This shaft joins a steering servo to the carrier of a driven wheel on an indoor rover. Datum: the carrier's top face, z = 0, upward.

- Carrier: a 12.7 mm centre hole, 8 mm deep, and four 3.4 mm holes equally spaced on a 19.56 mm circle.
- Bearing 12 x 21 x 5 mm from z = 6 to 11; its inner ring is 14.9 mm outside. Its housing begins at z = 6.
- A DIN 471 clip for a 12 mm shaft sits above the bearing.
- Servo face at z = 26.5, with a 25-tooth spline, 5.9 mm over the teeth and 5.4 at the root, pointing 4 mm down. The servo must carry no weight.
- Straight ahead must be settable within 1° when carrier and shaft are joined.
- Loads: 1.3 N m of torque, 24 N upward, 200 N sideways at the spline.
- Yearly need: 12.

Everything here is round about one axis, so it is turned from 6061 bar; the spline is broached and the flange drilled and tapped.

A 12.65 mm pilot centres the carrier and a 25.4 mm flange takes its screws. The 14.5 mm shoulder at z = 6 pushes on the inner ring only, and the clip's groove follows at z = 11. The shaft ends at z = 26, 0.5 mm short of the servo, so weight goes into the bearing.

The flange has eight M3 threads where the carrier uses four. Steps of 45° combined with the spline's 14.4° give settings 1.8° apart, so straight ahead is never more than 0.9° off.

Aluminium is enough. The torque puts 460 N on 25 flanks of 0.25 x 3.1 mm, or 24 MPa. At the groove, 200 N x 13.5 mm on 142 mm³ gives 19 MPa. A 6.2 mm mouth leads the spline in.

CAD program (CadQuery, mm):

```python
"""Hub shaft."""

import math
import cadquery as cq

LEAD_IN, BEARING_GRIP = 0.4, 0.01  # N7 housings grip their bearings by this much, and k5 shafts by half of it
HUB_BORE = 12.7
HUB_CIRCLE = 19.56
HUB_FLANGE_D = 25.4
PILOT_D = HUB_BORE - 0.05
SERVO_COLLAR = 11.5
SPLINE_D, SPLINE_ROOT, SPLINE_TEETH, SPLINE_L = 5.9, 5.4, 25, 4
SOCKET_MOUTH = SPLINE_D + 0.3
SPLINE_FLOAT = 0.5  # a hub shaft ends this far short of its servo, which therefore bears no weight
SERVO_Z = 116
CAGE_FOOT_Z = 90.5
STEER_BEARING = (12, 21, 5)
BEARING_LIP = 1.5
CIRCLIP_GROOVE = (11.5, 1.1)
BEARING_Z = CAGE_FOOT_Z - BEARING_LIP - STEER_BEARING[2]
CARRIER_TOP = 78
HUB_FLANGE_T = 4.5
HUB_SHAFT_L = SERVO_Z - SERVO_COLLAR - SPLINE_FLOAT - CARRIER_TOP


def polar(r, angle):
    return (r * math.cos(math.radians(angle)), r * math.sin(math.radians(angle)))


def rim(d, z0, z1, first=LEAD_IN, last=LEAD_IN):
    """A stretch of one diameter in a turned profile, with a chamfer at either end; negative chamfers open a bore."""
    r = d / 2
    start = [(r - first, z0), (r, z0 + abs(first))] if first else [(r, z0)]
    return start + ([(r, z1 - abs(last)), (r - last, z1)] if last else [(r, z1)])


def spline_points(play=0.0):
    """The 25-tooth servo spline."""
    return [polar((SPLINE_ROOT if k % 2 else SPLINE_D) / 2 + play, k * 180 / SPLINE_TEETH) for k in range(2 * SPLINE_TEETH)]


HUB_SHOULDER = BEARING_Z - CARRIER_TOP
HUB_GROOVE = HUB_SHOULDER + STEER_BEARING[2]
HUB_SHAFT_OUTSIDE = (rim(PILOT_D, -2, 0, last=0) + rim(HUB_FLANGE_D, 0, HUB_FLANGE_T) + rim(14.5, HUB_FLANGE_T, HUB_SHOULDER, 0, 0)
                     + rim(STEER_BEARING[0] + BEARING_GRIP / 2, HUB_SHOULDER, HUB_GROOVE, 0, 0) + rim(CIRCLIP_GROOVE[0], HUB_GROOVE, HUB_GROOVE + CIRCLIP_GROOVE[1], 0, 0)
                     + rim(STEER_BEARING[0] - 0.05, HUB_GROOVE + CIRCLIP_GROOVE[1], HUB_SHAFT_L, 0, 0.6))
HUB_SHAFT_INSIDE = rim(SPLINE_ROOT, -2, HUB_SHAFT_L, 0, (SPLINE_ROOT - SOCKET_MOUTH) / 2)

shaft = (
    cq.Workplane("XZ")
    .polyline(HUB_SHAFT_OUTSIDE + HUB_SHAFT_INSIDE[::-1])
    .close()
    .revolve(360, (0, 0, 0), (0, 1, 0))
)
socket = (
    cq.Workplane("XY", origin=(0, 0, HUB_SHAFT_L))
    .polyline(spline_points(0.02))
    .close()
    .extrude(-SPLINE_L - 0.3)
)
hub_shaft_holes = (
    cq.Workplane("XY")
    .polarArray(HUB_CIRCLE / 2, 0, 360, 8)
    .circle(3 / 2)
    .extrude(HUB_FLANGE_T)
)

result = shaft.cut(socket).cut(hub_shaft_holes)
```
